On each rear arm of a quadcopter, three motor leads run along the top and need a cover that holds them down and guards them from grit and knocks.

Take the motor's axis as zero and measure along the arm towards the body. The arm is flat and about 12 mm wide. The leads lie side by side, each 2.2 mm thick, 2.3 mm apart from centre to centre. A shrink sleeve already holds them up to 24 mm, and the body's plate begins at about 110 mm. Stay less than 6 mm high, because the battery plug lies above. The cover goes over the leads before they are soldered at the body. There is no load beyond handling, and the part must be cheap and light. 3,000 a year, outdoors.

A constant section and no load call for a length cut from PVC profile: one cut per piece, nothing else to machine. PVC insulates too, should a lead chafe.

The leads take 2 x 2.3 + 2.2 = 6.8 mm side by side. Inside, the channel is 8.0 x 2.5 mm, which leaves 1.2 mm across and 0.3 mm in height, so the leads slide through but can't cross over. Walls of 0.6 mm bring the outside to 9.2 x 3.7 mm, narrower than the arm and well under the plug.

I close the section at the bottom. An open trough would be lighter, but the floor keeps the leads off the arm and gives the adhesive its full width. As the leads' ends are still free, a closed section can be threaded on.

It is 79 mm long, from 26 to 105 mm, and so stops short of the body's plate. At the motor's end it begins 2 mm from the sleeve, which ends at 24 mm; a 64 mm length, from 41 to 105 mm, would leave 17 mm of the leads open to grit and knocks. The upper edges are bevelled.

The part in FreeCAD (millimetres):

```python
"""Rear wire channel. x = 0 is its end at the body, 105 mm from the motor's axis, and x runs towards the motor; z = 0 lies on the arm.
REAR_CHANNEL gives both ends from the motor's axis, negative towards the body."""

import FreeCAD as App
import Part
from FreeCAD import Vector

CHANNEL_W, CHANNEL_H, CHANNEL_WALL = 9.2, 3.7, 0.6
REAR_CHANNEL = (-105, -26)


def channel_section(inset):
    w, h, bevel = CHANNEL_W / 2 - inset, CHANNEL_H - inset, 0.9 - inset / 2
    points = [(-w, inset), (w, inset), (w, h - bevel), (w - bevel, h), (bevel - w, h), (-w, h - bevel)]
    return Part.Face(Part.makePolygon([Vector(0, y, z) for y, z in points + points[:1]]))


span = REAR_CHANNEL
length = Vector(span[1] - span[0], 0, 0)

outer = channel_section(0).extrude(length)
inner = channel_section(CHANNEL_WALL).extrude(length)
channel = outer.cut(inner)

result = channel
Part.show(result)
```
